- Holds a wheel's drive servo on the outside of a robot link. Datum: the wheel axle and the link plate's outer face (z = 0); x runs toward the servo's body.
- Link plate: M3 threads at x 0, y ±24. Screw heads on a 22 mm circle, each 5 mm across, stand 1.9 mm proud. Another head, 5.7 mm across, sits at x 34, y 0.
- Servo: 35.6 mm wide, from x −12.5 to 38.1. Mounting face at z 6; a raised cover 22.4 mm wide reaches down to z 3. M2.5 case threads at x 13 and 30, y ±15. Plugs enter both sides between x 15 and 28.
- The turning wheel surrounds it from z 12, with 41.5 mm inner radius.
- Loads: 38 N at the tread, z 27; 2.75 N m stall torque.
- 22 a year.

The servo's mounting face stands 6 mm off the plate, so the cradle is a 6 mm ABS floor with low side walls. It is printed on the face that meets the plate.

Two ears reach the M3 threads. Stall torque puts 2.75 / 0.048 = 57 N on each screw, and 5 mm of plastic stays under each head. The case screws come from the plate side. They tighten on 4 mm brass sleeves, so the plastic can't creep and let them loosen.

A 28 mm hole clears the ring of screw heads, a pocket takes the servo's raised cover, and a notch at the rear clears the single head. The side walls are 2.4 mm thick with 0.3 mm play to the case. They are interrupted from x 14.5 to 28.5 for the plugs. Their farthest corner lies at 38 mm radius, 3.5 mm inside the turning wheel.

The model, in CadQuery:

```python
"""Cradle. Holds a wheel servo on the axle, outside the pitch cheek, which is the link plate.

Here z is measured from the robot's centre plane, so the plate's outer face lies at z = 29, not 0.
"""

import math
import cadquery as cq

PLAY = 0.3  # round a bought part in a printed pocket
LEAD = 0.5  # lead-in chamfer
LAYER = 0.2  # of the printed pieces
CLEAR = 3.4  # clearance holes
HEAD_ROOM = 6.2  # counterbores
SMALL = dict(width=35.6, nose=12.5, half=17.75, flange=14.75, cover=22.4, hole_x=(-13, -30), hole_y=15, plug=(-28, -15))
FLANGE_GRIP = 4
FLANGE_HEAD = 6
LIMITER_D = 4
CHEEK_T = 3
CHEEK_IN = 26
CHEEK_OUT = CHEEK_IN + CHEEK_T
CHEEK_R = 17
WHEEL_SCREW_R, WHEEL_EAR = 24, 5.5
WHEEL_SERVO_Z = CHEEK_OUT + 3 + SMALL["half"]  # clears the heads of the disc screws
CRADLE_EAR, CRADLE_WALL, CRADLE_TOP, CRADLE_X = 5, 2.4, 48, (-18, 6, 34)
DISC_ROOM = 28  # round the heads of the disc screws
SIDES = (-1, 1)


def block(xs, ys, zs):
    """A box between two values of each coordinate."""
    return cq.Workplane("XY", origin=(xs[0], ys[0], zs[0])).box(
        xs[1] - xs[0], ys[1] - ys[0], zs[1] - zs[0], centered=False
    )


def about(half, centre=0):
    return centre - half, centre + half


def mirrored(half):
    """An outline from its upper half."""
    return [*half, *[(u, -v) for u, v in reversed(half)]]


WHEEL_SCREWS = [(0, s * WHEEL_SCREW_R) for s in SIDES]
FLANGE_HOLES = [(-x, s * SMALL["hole_y"]) for x in SMALL["hole_x"] for s in SIDES]

front, wall_from, rear = CRADLE_X
seat, inner = WHEEL_SERVO_Z - SMALL["flange"], SMALL["width"] / 2 + PLAY
outer, ear = inner + CRADLE_WALL, WHEEL_SCREW_R + WHEEL_EAR
plate = seat - CHEEK_OUT

cradle = (
    cq.Workplane("XY", origin=(0, 0, CHEEK_OUT))
    .polyline(mirrored([(front, CHEEK_R / 2), (-WHEEL_EAR, ear), (WHEEL_EAR, ear), (CHEEK_R, outer), (rear, outer)]))
    .close()
    .extrude(plate)
    .edges("|Z")
    .fillet(2)
)

# side walls, with the lead-in of the servo's pocket
wall = (
    cq.Workplane("YZ", origin=(wall_from, 0, 0))
    .polyline([(inner, seat), (outer, seat), (outer, CRADLE_TOP), (inner + LEAD, CRADLE_TOP), (inner, CRADLE_TOP - LEAD)])
    .close()
    .extrude(rear - 2 - wall_from)
)
cradle = cradle.union(wall).union(wall.mirror("XZ"))

plug = SMALL["plug"]
cradle = (
    cradle
    .cut(block((-plug[1] - LEAD, -plug[0] + LEAD), about(ear), (seat, CRADLE_TOP)))  # gaps for the 12.4 wide plug
    .cut(block((-SMALL["nose"] - PLAY, rear), about(SMALL["cover"] / 2 + PLAY), (WHEEL_SERVO_Z - SMALL["half"] - PLAY, seat)))
    .cut(block((rear - 4, rear), about(5), (CHEEK_OUT, seat)))  # clears a cheek screw
)

# For the servo's case screws: the seat of the sleeve, and room for the flanged head.
# A slot and a square, one layer each, let the counterbore's floor print overhead.
room, sunk = FLANGE_HEAD + LEAD, plate - FLANGE_GRIP
cradle = (
    cradle
    .copyWorkplane(cq.Workplane("XY", origin=(0, 0, CHEEK_OUT)))
    .circle(DISC_ROOM / 2)
    .cutBlind(plate)
    .pushPoints(FLANGE_HOLES)
    .circle(LIMITER_D / 2)
    .cutBlind(plate)
    .pushPoints(FLANGE_HOLES)
    .circle(room / 2)
    .cutBlind(sunk)
    .pushPoints(FLANGE_HOLES)
    .rect(math.sqrt(room ** 2 - LIMITER_D ** 2) - 0.1, LIMITER_D + 0.1)
    .cutBlind(sunk + LAYER)
    .pushPoints(FLANGE_HOLES)
    .rect(LIMITER_D + 0.1, LIMITER_D + 0.1)
    .cutBlind(sunk + 2 * LAYER)
)

# Clearance holes with a counterbore for the head.
cradle = (
    cradle
    .copyWorkplane(cq.Workplane("XY", origin=(0, 0, seat)))
    .pushPoints(WHEEL_SCREWS)
    .cboreHole(CLEAR, HEAD_ROOM, plate - CRADLE_EAR)
)

result = cradle
```
